- Distance piece on the M6 axle bolt of a small robot wheel. It passes the nut's clamping force from a bearing to the next spacer.
- From the bearing's inner ring (6 mm bore, 10.2 mm outside) to the next spacer's face: 4.5 mm.
- The wheel turns round it at about 213 rpm, with a 10 mm bore. They must not touch.
- The bearing's shield and outer ring turn too and must stay free.
- The nut is tightened only an eighth of a turn past no play.
- Indoor use, no lubrication.
- 30,000 a year, at the lowest cost.

Only the inner ring stands still, so the spacer has to be smaller than 10.2 mm at the bearing and smaller than the wheel's 10 mm bore. At 9.5 mm it has at least 0.25 mm of air all round when centred. Its bore is 0.2 mm wider than the bearing's, so when both hang on the bolt it sits 0.1 mm lower than the wheel, and still clears by at least 0.15 mm. But the ground pushes the wheel up, and the bolt's thread may be as thin as 5.79 mm. If the clamped parts slip, or the nut is taken up with the robot on its wheels, the two can stand (6 - 5.79)/2 + (6.2 - 5.79)/2 = 0.31 mm off centre, and touch. So the 9.5 mm outside misses the need and must come down to 9 mm, which leaves 0.5 - 0.31 = 0.19 mm.

At this volume a moulded PA6 ring is cheap. The bore is 6.2 mm at the bearing end, and both bore and outside have 0.6 degrees of draft to leave the mould.

The gate leaves a small stub, and on a plain ring that could rub in the wheel. A flat 0.5 mm deep along one side puts the gate below the round, so the stub stays clear without trimming.

PA6 creeps under a clamped nut. About 38 mm² of end face (31 mm² with the outside at 9 mm) and the light tightening keep that small, but the nut may need taking up again.

CAD program (CadQuery, mm):

```python
"""Short spacer. z = 0 is the end on the long spacer, the next one on the bolt; the end on the bearing's inner ring is at z = 4.5."""

from math import radians, tan
import cadquery as cq

SHEET = 2
FRAME_IN = 69  # half the room between the side plates
FRAME_OUT = FRAME_IN + SHEET
TRACK_Y = 95.5
WHEEL_W = 10
BEARING_W = 6
WHEEL_Y = TRACK_Y - WHEEL_W / 2
WHEEL_END_GAP = 0.5  # to the long spacer, and to the bearing's shield and inner ring
SHOULDER_Z = WHEEL_W - BEARING_W
BEARING_Y = WHEEL_Y + SHOULDER_Z
SPACER_BORE = 6.2
LONG_SPACER_L = WHEEL_Y - WHEEL_END_GAP - FRAME_OUT
SHORT_SPACER_D = 9.5  # bears on the inner ring only
GATE_FLAT = 0.5  # on the short spacer, so that the gate's vestige clears the wheel
SHORT_SPACER_L = BEARING_Y - FRAME_OUT - LONG_SPACER_L
TREAD_DRAFT = 0.6


def turned(profile):
    """A solid of revolution about z from points (radius, z)."""
    return cq.Workplane("XZ").polyline(profile).close().revolve(360, (0, 0, 0), (0, 1, 0))


def spacer(d, length):
    lean = length * tan(radians(TREAD_DRAFT))
    return turned([(SPACER_BORE / 2 + lean, 0), (d / 2, 0), (d / 2 - lean, length), (SPACER_BORE / 2, length)])


flat, lean = SHORT_SPACER_D / 2 - GATE_FLAT, SHORT_SPACER_L * tan(radians(TREAD_DRAFT))
gate = (
    cq.Workplane("XZ")
    .polyline([(flat, 0), (SHORT_SPACER_D, 0), (SHORT_SPACER_D, SHORT_SPACER_L), (flat - lean, SHORT_SPACER_L)])
    .close()
    .extrude(SHORT_SPACER_D, both=True)
)

result = spacer(SHORT_SPACER_D, SHORT_SPACER_L).cut(gate)
```
